A worn back unit passes its weight to the hip belt through an upright tube. Please design the block that joins that tube to the belt's plate.

Take the tube's foot as z 0 and its axis as centre. The tube is 19.05 mm outside with a 3 mm wall, and has a 4 mm cross hole running left to right at z 13. The belt's plate is 5 mm thick and stands upright in front, its rear face 13 mm from the axis. It has two M5 clearance holes at z 5, 15 mm either side of centre; the screws are 16 mm long.

At the shortest setting the unit's floor comes down to z 24. Worst load is 420 N downward: 170 N on each arm plus 7.7 kg. The joint must not turn or work loose. Dry hall, 20 a year.

The tube has to be held against 420 N and against turning, and a cross hole is already there. So I use a bored block with a 4 mm spring pin right through block and tube. Each tube wall then takes 210 N on 4 x 3 mm, about 18 MPa. The bore is 19.15 mm, and retaining compound fills the 0.1 mm of play so that the joint cannot rattle.

The block is milled from 6061-T6, 26 deep, 42 wide and 20 high. It runs from 2 mm below the tube's foot to z 18, which leaves 6 mm under the unit's floor.

The front is flat for the plate, with small 2 mm corners. Two M5 threads, 12 mm deep, lie 15 mm off centre and pass the bore with nearly 3 mm of metal between. The pin sits 8 mm above them, so the holes do not meet. The rear corners are rounded to 10 mm.

The model, in CadQuery:

```python
"""Belt bracket. The tube's foot lies at z -26 here, so every height is the brief's less 26; x runs backward."""

import cadquery as cq

HANDS = (1, -1)
PITCH = {5: 0.8}
LEAD_IN = 0.3
TUBE_PLAY = 0.1  # round a drawn tube, filled with retaining compound

INNER_D = 19.05
SHOE_Z, SHOE_SIZE, SHOE_PITCH = -28, (26, 42, 20), 30


def tapped(at, d, depth):
    """A blind tapped hole along +x, with its lead-in and the drill that goes before the tap."""
    r, core, floor = d / 2, d - PITCH[d], depth + 3 * PITCH[d]
    return (
        cq.Workplane("XY", origin=at)
        .polyline([
            (0, 0),
            (0, r + LEAD_IN),
            (LEAD_IN, r),
            (depth, r),
            (depth, core / 2),
            (floor, core / 2),
            (floor + 0.3 * core, 0),
        ])
        .close()
        .revolve(360, (0, 0), (1, 0))
    )


SHOE_PIN_Z = SHOE_Z + SHOE_SIZE[2] - 5
SHOE_SCREW_Z = SHOE_Z + 7

deep, wide, high = SHOE_SIZE

# A seat with its lead-in
shoe = (
    cq.Workplane("XY", origin=(0, 0, SHOE_Z))
    .box(deep, wide, high, centered=(True, True, False))
    .faces(">Z").workplane()
    .hole(INNER_D + TUBE_PLAY)
    .faces(">Z").edges("%CIRCLE").chamfer(LEAD_IN)
    .edges("|Z and <X").fillet(2)
    .edges("|Z and >X").fillet(10)
)

for s in HANDS:
    shoe = shoe.cut(tapped((-deep / 2, s * SHOE_PITCH / 2, SHOE_SCREW_Z), 5, 12))

pin_hole = cq.Workplane("XZ", origin=(0, wide / 2, SHOE_PIN_Z)).circle(4 / 2).extrude(wide)
shoe = shoe.cut(pin_hole)

result = shoe
```
